- Closes the outer end of the wing stub on a drone's right boom. A later outer wing will plug in through it.
- Datum: the main spar's axis.
- The stub's end is flat and has the wing's section: 70 mm forward to 174 mm aft, about 50 mm deep, with a rounded trailing edge. The edge round this end has a 2 mm radius.
- The spar's 25 mm journal stands 2.5 mm out of the stub, and its open end must be flush with the outside.
- A 12 mm pin passes through, 78 mm aft and 2.5 mm up.
- The stub's skin has openings of 29.5 mm round the journal, 13 mm round the pin and 8 mm round each of the two 7.5 mm posts that hold the screw threads. The posts end flush with the skin.
- A connector opening, 43.5 mm long and 18.5 mm high over all, lies 43.5 mm forward and 6.5 mm down. It must be covered.
- M3 threads lie 48 and 108 mm aft, 2.5 mm up. Screw heads must not stand out.
- No flight load. Rain and sun.
- 40 a year.

This is a cover, so low weight and a clean fit decide it. Sintered PA12 follows the wing's outline without a tool.

The journal's 2.5 mm sets the thickness. Two countersunk M3 screws lie flush in it.

The back is hollowed by 1.4 mm, which leaves a 1.1 mm face. A rim about 4 mm wide is left; its inner 2 mm bear on the stub's end, and the rest stands over the stub's rounded edge. Just above the nose the connector opening comes within 2 mm of the outline, so there the rim has no flat to bear on. The narrow tail, from 152 mm aft, stays solid. At each round opening in the stub's skin a solid land reaches 2 mm past the edge, so the fitting rests on skin there too.

The holes are 25.4 mm for the journal and 12.4 mm for the pin. That is 0.2 mm all round, so the fitting goes on without forcing either.

The screws alone don't hold the front. Both lie behind the spar, and the nose is 118 mm ahead of the nearer one. With PA12 at 1700 MPa and a section of about 21 mm⁴, 1 N at the nose would lift it by 118³ / (3 x 1700 x 21) = 15 mm. So two sprung hooks on the back snap through the connector opening, 43.5 mm ahead of the spar, and catch behind its upper and lower edges. The skin is 0.9 mm thick there, and no plug stands behind it on this side. With the hooks, 1 N at the nose lifts it by about 26.5² x 118 / (3 x 1700 x 21) = 0.8 mm.

Each hook is a post with a leg folded back beside it, since a straight hook through so thin a skin would be too short to bend. The leg is 8 mm wide, 1.2 mm thick and 8.5 mm long from bend to barb. It gives way by 0.75 mm as it goes in, a strain of 1.5 x 1.2 x 0.75 / 8.5² = 1.9%, which sintered PA12 stands. It then presses outward with 3 x 1700 x 1.15 x 0.75 / 8.5³ = 7 N, or nearer 6 N with the give of its post. On the barbs' 45 degree backs the two hold over 10 N even without friction, and 1 N at the nose asks 118 / 91.5 = 1.3 N of them. At rest the barbs stay bent by 0.15 mm, which keeps the rim down. Both hooks together weigh under 1 g.

The fitting is pushed on straight along the pin until the hooks snap in, and then screwed down.

The thin face could crack if someone levers it off by the trailing edge, so the screws should come out first, and a plastic wedge go under the rim above and below the hooks, where the stub's rounded edge leaves a gap. Once they let go, the fitting is drawn straight off along the pin.

CAD program (build123d, mm):

```python
"""Right outer fitting.

The stub's end is at x = 0 and the outside faces -x; y runs aft and z up.
The main spar's axis is at y = -56, z = 1.5.
Two hooks on the back reach into the stub through its connector opening.
"""

from functools import cache
from build123d import *

RIGHT, LEFT = SIDES = (-1, 1)
AXIS_Z = 360
CLEAR = {3: 3.4, 4: 4.5, 5: 5.5}
STUB_TAIL_R = 3.5
FITTING_THICK, FITTING_SCREWS_Y, SPIGOT = 2.5, (-8, 52), 7.5
FITTING_POCKET, FITTING_RIM = 1.4, 4  # in its back
WING_LE, CHORD, CHORD_Z = -126, 244, 348
WING_TE = WING_LE + CHORD
UPPER = [(0, 0), (0, 24), (55, 58), (175, 46), (CHORD, 1)]
LOWER = [(0, 0), (0, -23), (28, -22), (88, 1), (CHORD, -1.4)]
RIB_END = 100
SPAR_Y = -56
SPAR_Z = 361.5
PIN_D = 12
PIN_Y = 22
PIN_Z = 364
JOURNAL_D = 25
NECK_D = 28
PLUG_Y, PLUG_Z = -99.5, 355  # middle of the connector opening, which is 18.5 high
HOOK_WIDTH = 8  # the opening's edges are straight for 10
# Depth in the stub and height from the opening's middle: a post, and a leg folded back beside it with a barb for the 0.9 mm skin
HOOK = [(-FITTING_POCKET, 3.55), (12.5, 3.55), (12.5, 7.75), (11.5, 8.75), (4, 8.75), (1.5, 10), (0.25, 8.75), (0.25, 7.55),
        (10, 7.55), (10.5, 7.05), (10.5, 6.55), (10, 6.05), (-FITTING_POCKET, 6.05)]


def facing(origin, way, across=None):
    return Location(Plane(origin, x_dir=across, z_dir=way))


def foil_curve(side, inset=0, run_out=0):
    """Points of the wing's upper (1) or lower (-1) surface from the nose back, inset from the paint."""
    curve = Edge.make_bezier(*[(WING_LE + s, z) for s, z in (UPPER if side > 0 else LOWER)])
    spots = [*((k / 20) ** 2 for k in range(20)), 0.96, 1]
    points = [curve.position_at(t) + curve.tangent_at(t).cross(Vector(0, 0, side)) * inset for t in spots]
    return points + [points[-1] + curve.tangent_at(1) * run_out] * bool(run_out)


@cache
def foil(inset=0):
    """The wing's section; an inset one ends short of the trailing edge, where the skins meet."""
    with BuildSketch() as section:
        with BuildLine():
            top, under = (foil_curve(side, inset)[:-1 if inset else None] for side in (1, -1))
            curve = Spline(*top[:0:-1], *under)
            Line(curve @ 0, curve @ 1)
        make_face()
    return section.sketch


@cache
def stub_section(inset=0):
    """The wing's section with a round trailing edge, as the boom carries it."""
    centre, r = Vector(WING_TE - STUB_TAIL_R, 2), STUB_TAIL_R - inset
    top, under = (foil_curve(side, inset)[:-3] for side in (1, -1))
    tail = [centre + Vector(r, 0).rotate(Axis.Z, a) for a in (-90, -50, -10, 30, 66)]
    lead = [under[-1] + (tail[0] - under[-1]) * f for f in (0.5, 0.8, 0.93)]
    leave = [tail[-1] + (top[-1] - tail[-1]) * f for f in (0.07, 0.2, 0.5)]
    return Face(Wire([Edge.make_spline([*under[6:], *lead, *tail, *leave, *top[:0:-1], *under[:6]], periodic=True)]))


SPAR_AT = (SPAR_Y, SPAR_Z - AXIS_Z)
PIN_AT = (PIN_Y, PIN_Z - AXIS_Z)
FITTING_SCREWS = [(y, PIN_AT[1]) for y in FITTING_SCREWS_Y]
STUB_HOLES = [(SPAR_AT, NECK_D + 1.5), (PIN_AT, PIN_D + 1), *((at, SPIGOT + 0.5) for at in FITTING_SCREWS)]
side = RIGHT

with BuildPart() as fitting:
    extrude(Plane.YZ * Pos(0, CHORD_Z - AXIS_Z) * stub_section(), FITTING_THICK, dir=(side, 0, 0))
    with BuildSketch(Plane.YZ):
        add(Pos(0, CHORD_Z - AXIS_Z) * foil(FITTING_RIM))
        with Locations((RIB_END - FITTING_RIM, 0)):
            Rectangle(CHORD, CHORD, align=(Align.MIN, Align.CENTER), mode=Mode.SUBTRACT)
        for at, d in STUB_HOLES:
            with Locations(at):
                Circle(d / 2 + FITTING_RIM / 2, mode=Mode.SUBTRACT)
    extrude(amount=side * FITTING_POCKET, mode=Mode.SUBTRACT)
    with BuildSketch(Plane.XZ.offset(-PLUG_Y)):  # the hooks hold the front down
        for way in SIDES:
            Polygon(*[(-side * x, PLUG_Z - AXIS_Z + way * z) for x, z in HOOK], align=None)
    extrude(amount=HOOK_WIDTH / 2, both=True)
    with BuildSketch(Plane.YZ):
        for at, d in ((SPAR_AT, JOURNAL_D), (PIN_AT, PIN_D)):
            with Locations(at):
                Circle(d / 2 + 0.2)
    extrude(amount=side * FITTING_THICK, mode=Mode.SUBTRACT)
    with Locations(*[facing((side * FITTING_THICK, *at), (side, 0, 0)) for at in FITTING_SCREWS]):
        CounterSinkHole(CLEAR[3] / 2, 3.36, FITTING_THICK, 90)

result = fitting.part
```
